- Closes the connector box at the rear of a robot's base, and carries every plug and air inlet.
- Datum: plate centre, x across, y up, seen from outside.
- Box: face 137 mm high, 176 mm wide at the bottom and 171 mm at the top; opening 154 × 117 mm with cut corners, M5 threads at (±78, ±59.5). A gasket lies between.
- Rectangular socket 16 B at (−46, −3): four M4 screws, 32 × 103 mm apart. Socket 6 B at (12, −20): 32 × 70 mm. Contact inserts are 31 mm wide, and 79 mm (16 B) and 46 mm (6 B) long. The screws reach 4 mm past the socket's flange.
- Round socket M20 × 1.5 at (26, 42).
- Air fittings M14 × 1 at (64, 40) and (64, 6).
- Inside: a circuit board on four M3 standoffs, at x = −15 and 49, y = −46 and 30. The board is earthed through them.
- Users pull on the plugs. Dust and wet wiping.
- 300 a year.

Everything here is holes in one plane, so the plate is laser cut from mild steel and tapped. Steel also gives the board its earth path. Zinc plating keeps off rust and still conducts.

At 172 × 135 mm it follows the box's face to within 2 mm and covers the opening all round. The thickness of 4.76 mm comes from the threads: it gives the M20 × 1.5 socket three turns and the air fittings nearly five, so none of them needs a nut inside. The M4 screws reach 4 mm in and don't stand out at the back. The four M3 threads for the standoffs run right through, and no flange covers them outside, so water from wiping would creep in along them if they were dry. The standoffs therefore go in with thread sealant. It goes on the threads only; their shoulders seat on clean zinc and keep the earth path.

Two windows, 35 × 85 and 35 × 52 mm, pass the contact inserts and leave the steel for the socket screws at their ends. Four 5.5 mm holes take the screws to the box. With those out, sockets, air inlets and board come away as one unit.

CAD program (build123d, mm):

```python
"""Connector plate."""

import math
from typing import NamedTuple
from build123d import *

DOWN = (Align.CENTER, Align.CENTER, Align.MAX)
CUT = Mode.SUBTRACT
FRONT = (-1, 0, 0)
ABOVE = (0, 0, 1)
BELOW = (0, 0, -1)
PITCH = {3: 0.5, 4: 0.7, 5: 0.8, 6: 1, 8: 1.25, 10: 1.5, 12: 1.75, 16: 2}
TAP_DRILL = {3: 2.5, 4: 3.3, 5: 4.2, 6: 5, 8: 6.8, 10: 8.5, 12: 10.2, 16: 14}
CLEARANCE = {3: 3.4, 4: 4.5, 5: 5.5, 6: 6.6, 8: 9, 10: 11, 12: 13.5, 16: 17.5}
GASKET = 1


class Screws(NamedTuple):
    """A group of cap screws: the places where their heads bear, thread, length, the thickness that they clamp, and the pitch if it is fine."""
    places: list
    m: int
    length: float
    grip: float = 0
    fine: float = 0

    def on(self, frame):
        return self._replace(places=[frame * place for place in self.places])

    @property
    def mouths(self):
        return [place * Pos(0, 0, -self.grip) for place in self.places]

    @property
    def pitch(self):
        return self.fine or PITCH[self.m]

    @property
    def tap_drill(self):
        return self.m - self.fine if self.fine else TAP_DRILL[self.m]

    @property
    def depth(self):
        return math.ceil(self.length - self.grip + 2 * self.pitch)


def grid(xs, ys, zs):
    return [(x, y, z) for x in xs for y in ys for z in zs]


def toward(way, points):
    return [Plane(point, z_dir=way).location for point in points]


def frame(origin, z_dir, x_dir):
    return Plane(origin, x_dir, z_dir).location


PANEL_T = 4.76
PANEL_W, PANEL_H = 172, 135
PANEL_SCREWS = Screws(toward(ABOVE, grid((-78, 78), (-59.5, 59.5), [PANEL_T])), 5, 16, PANEL_T + GASKET)
POWER_SOCKET, SIGNAL_SOCKET = (-46, -3, 103), (12, -20, 70)  # heavy-duty sockets 16 B and 6 B: x, y, screw pitch
SOCKET_PITCH = 32
SOCKET_FLANGE = 4
SOCKET_WINDOW = 35
SOCKET_SCREWS = Screws([place for x, y, l in (POWER_SOCKET, SIGNAL_SOCKET) for place in
                        toward(ABOVE, grid((x - SOCKET_PITCH / 2, x + SOCKET_PITCH / 2), (y - l / 2, y + l / 2), [PANEL_T + SOCKET_FLANGE]))], 4, 8, SOCKET_FLANGE)
ROUND_SOCKET_AT, ROUND_SOCKET_M = (26, 42), (20, 1.5)
AIR_INLETS = [(64, 40), (64, 6)]
AIR_M = (14, 1)
BOARD_T = 1.6
STANDOFF_L = 45
BOARD_AT = frame((17, -8, -STANDOFF_L), BELOW, FRONT)
BOARD_SCREWS = Screws(toward(ABOVE, grid((-32, 32), (-38, 38), [BOARD_T])), 3, 8, BOARD_T)
STANDOFFS = Screws([BOARD_AT * place * Pos(0, 0, -STANDOFF_L) for place in BOARD_SCREWS.mouths], 3, 4)


def drill(places, d, depth):
    with Locations(*places):
        Cylinder(d / 2, depth, align=DOWN, mode=CUT)


def clear(screws):
    drill(screws.places, CLEARANCE[screws.m], screws.grip)


def tap(screws, through=0):
    drill(screws.mouths, screws.m, through or screws.depth)
    if not through:
        drill(screws.mouths, screws.tap_drill, screws.depth + 2 * screws.pitch)


with BuildPart() as part:
    with BuildSketch():
        RectangleRounded(PANEL_W, PANEL_H, 5)
        for x, y, pitch in (POWER_SOCKET, SIGNAL_SOCKET):
            with Locations((x, y)):
                RectangleRounded(SOCKET_WINDOW, pitch - 18, 3, mode=CUT)
    extrude(amount=PANEL_T)
    clear(PANEL_SCREWS)
    tap(SOCKET_SCREWS, PANEL_T)
    tap(STANDOFFS, PANEL_T)  # open to the outside: the standoffs go in with thread sealant, their shoulders clean for the earth path
    drill([Pos(*ROUND_SOCKET_AT, PANEL_T)], ROUND_SOCKET_M[0], PANEL_T)
    drill([Pos(*at, PANEL_T) for at in AIR_INLETS], AIR_M[0], PANEL_T)

result = part.part
```
